Please design the fixed, replaceable jaw of a pipe wrench. It grips steel pipe against a moving toothed jaw 30 mm wide.

Take the inner end of its seat as datum. The seat is a flat on an iron housing 39 mm wide, with a shoulder 0.5 mm inward of the datum and open space outward. A slot in the seat, its mouth chamfered 0.7 mm, is 12.6 mm wide, straight for 9.5 mm and then round-ended to 15.8 mm deep. Its floor stands 12 mm outward of the datum and faces outward; from there the slot is open. A 5.1 mm pin crosses it 28 mm outward and 6.5 mm below the seat. The pin is soft and may carry no working load.

Pipes touch the jaw between 4 and 36 mm from the datum. A full pull presses it with 23 kN and drags it inward with 4.6 kN; proof load is 165 and 34 kN. It works wet and muddy. Quantity: 50,000 a year.

The teeth must bite steel pipe, so the jaw is 42CrMo4, drop forged, milled and hardened to 55 HRC, then blackened against rust.

The block is 42 mm long and 30 mm wide, which covers every contact point and matches the other jaw. It carries 12 teeth at 3.5 mm pitch. Their steep flanks face outward, against the inward drag.

A lug 12.5 mm thick and 14.5 mm deep fills the slot, with a bevelled back to clear the round end. Its inner end bears on the slot's floor over roughly 140 mm², so proof drag gives 34,000 / 140 = 243 MPa. A 0.6 mm undercut beside it removes the corner radius, and the lug bears flat right up to the seat. The cross hole is 5.2 mm, so the drag reaches the floor and not the pin.

The part in CadQuery (millimetres):

```python
"""Heel jaw."""

from math import cos, radians, sin
import cadquery as cq

JAW_T = 30
HEEL_TEETH = 12
TOOTH_PITCH, TOOTH_SLOPE, TOOTH_ROOT_R, TOOTH_CUTTER = 3.5, 30, 0.5, 6
TOOTH_DEPTH = TOOTH_PITCH * sin(radians(TOOTH_SLOPE)) * cos(radians(TOOTH_SLOPE))
HEEL_H = 10
HEEL_L = HEEL_TEETH * TOOTH_PITCH
SEAT_R = 0.5
PIN_AT = (6.5, 28)
LUG_Y, LUG_L, LUG_T, LUG_H, LUG_BACK, LUG_R, LUG_HOLE = 12, 29, 12.5, 14.5, 3.5, 1, 5.2
LUG_STOCK, UNDERCUT_W, UNDERCUT_DEPTH = 1.2, 6, 0.6
SLOT_W = LUG_T + 0.1


def teeth(count):
    """What the cutter takes from a jaw: tips on the y axis, steep flanks facing -y."""
    slope, clear = radians(TOOTH_SLOPE), 15
    steep, flat = cq.Vector(cos(slope), sin(slope)), cq.Vector(sin(slope), -cos(slope))
    roots = [cq.Vector(-TOOTH_DEPTH, k * TOOTH_PITCH) for k in range(count + 1)]
    relief = roots[0] + flat * TOOTH_CUTTER
    points = [relief + steep * clear, relief]
    for root in roots[:-1]:
        points += [root, root + steep * (TOOTH_PITCH * sin(slope))]
    points += [roots[-1], roots[-1] + steep * clear]
    return (
        cq.Workplane("XY", origin=(0, 0, -JAW_T))
        .polyline([(p.x, p.y) for p in points])
        .close()
        .extrude(2 * JAW_T)
        .edges("|Z")
        .edges("<X")
        .fillet(TOOTH_ROOT_R)
    )


def lug_bar(thickness):
    """The lug's section, drawn along the heel jaw; its back is bevelled to fill the slot's round end."""
    half = [(-2, -thickness / 2), (LUG_H - (thickness - LUG_BACK) / 2, -thickness / 2), (LUG_H, -LUG_BACK / 2)]
    return (
        cq.Workplane("XZ")
        .polyline(half + [(x, -z) for x, z in reversed(half)])
        .close()
        .extrude(-2 * HEEL_L)
        .edges("|Y")
        .edges(">X")
        .fillet(2)
    )


lug = (
    cq.Workplane("YZ", origin=(-1, LUG_Y + LUG_L / 2, 0))
    .rect(LUG_L, LUG_T)
    .extrude(LUG_H + 2)
    .edges("|X")
    .fillet(LUG_R)
    .intersect(lug_bar(LUG_T + 2 * LUG_STOCK))
)

# toothed block
heel = (
    cq.Workplane("XY", origin=(-HEEL_H - 1, 0, 0))
    .box(HEEL_H + 1, HEEL_L, JAW_T, centered=(False, False, True))
    .union(lug)
    .edges(
        cq.selectors.BoxSelector(
            (-0.1, LUG_Y - 0.5, -LUG_T / 2 - 0.5),
            (0.1, LUG_Y + LUG_L + 0.5, LUG_T / 2 + 0.5),
            boundingbox=True,
        )
    )
    .fillet(SEAT_R)
)

# undercut, so that the lug bears flat right up to the seat
undercut = (
    cq.Workplane("YZ", origin=(-UNDERCUT_DEPTH, LUG_Y - UNDERCUT_W / 2, 0))
    .slot2D(SLOT_W + 2 + UNDERCUT_W, UNDERCUT_W, 90)
    .extrude(HEEL_L)
    .faces("<X")
    .edges()
    .fillet(SEAT_R)
)
heel = heel.cut(undercut)

heel = heel.cut(teeth(HEEL_TEETH).rotate((0, 0, 0), (0, 0, 1), 180).translate((-HEEL_H, HEEL_L, 0)))

result = heel.copyWorkplane(cq.Workplane("XY", origin=(*PIN_AT, JAW_T / 2))).hole(LUG_HOLE)
```
